Please design the upper link of a breaker's toggle knee. Two of them work as a pair, one on each side of the cradle, and join the cradle's pin to the knee pin, 22 mm away. The pair pushes the contacts shut.

Distances are from the mechanism's middle plane. The cradle's faces are at ±1.5 mm. The main springs run alongside and begin at ±4.3 mm, so each link has to fit between.

The cradle pin is 5.00 mm thick and the knee pin 5.03. Both turn in the parts between the links, which have reamed bearings, and so must not turn in the links themselves.

The largest load is compression, when a fault blows all three contact arms open against their springs: an estimated 640 N on the pair. The knee folds and stretches at each of 8,000 transfers, greased, inside a closed case. There are four links in a transfer switch, hence 12,000 a year.

Each link takes half the load, 320 N. On a 5 mm pin in 2 mm sheet that is 320 / (5 × 2) = 32 MPa of bearing pressure, so soft DC01 steel is enough and needs no hardening. Nothing slides in its holes.

The thickness comes from the gap. A link of 2 mm, set 0.1 mm off the cradle, ends 3.6 mm from the middle and leaves 0.7 mm to the springs.

It is a plain bar with round ends, 10 mm wide, which leaves 2.5 mm of metal round each pin's hole. It has no left or right.

Both pins' holes are reamed for a press fit, but to different sizes: 4.98 for the cradle pin and 5.00 for the knee pin. That gives 0.02 and 0.03 mm of interference. The eye can't tell these holes apart, and a link fitted end for end would hold the cradle pin with no interference at all. So a 3 mm hole on the centre line, 7 mm from the middle of the knee pin's hole, marks the knee pin's end. It is pierced in the same die. It costs no strength: 7 mm of the link's width remain beside it, against 5 mm beside a pin's hole. Pressed on from both sides, the two links and their pins become one stiff frame round the cradle.

The links are pierced and blanked in a die, which suits 12,000 a year, and then reamed.

The part in build123d (millimetres):

```python
"""Upper link, drawn about the middle of its own thickness, which lies 2.6 mm from the mechanism's middle plane.

The knee pin's hole is at the origin, and the cradle pin's along x.
"""

from build123d import *

SHEET = 2
UNDER = 0.02  # a pressed dowel's hole is reamed so much under its size
PIN = 5
UPPER_LINK_L = 22
LINK_W = 10
MARK, MARK_X = 3, 7  # a hole that shows which end goes on the knee pin


def discs(places, diameter):
    with BuildSketch() as sketch:
        with Locations(*places):
            Circle(diameter / 2)
    return sketch.sketch


length = UPPER_LINK_L
thickness = SHEET
first = PIN
second = PIN - UNDER

with BuildPart() as plate:
    with BuildSketch():
        with Locations((length / 2, 0)):
            SlotCenterToCenter(length, LINK_W)
        add(discs([(0, 0)], first) + discs([(length, 0)], second) + discs([(MARK_X, 0)], MARK), mode=Mode.SUBTRACT)
    extrude(amount=thickness / 2, both=True)

result = plate.part
```
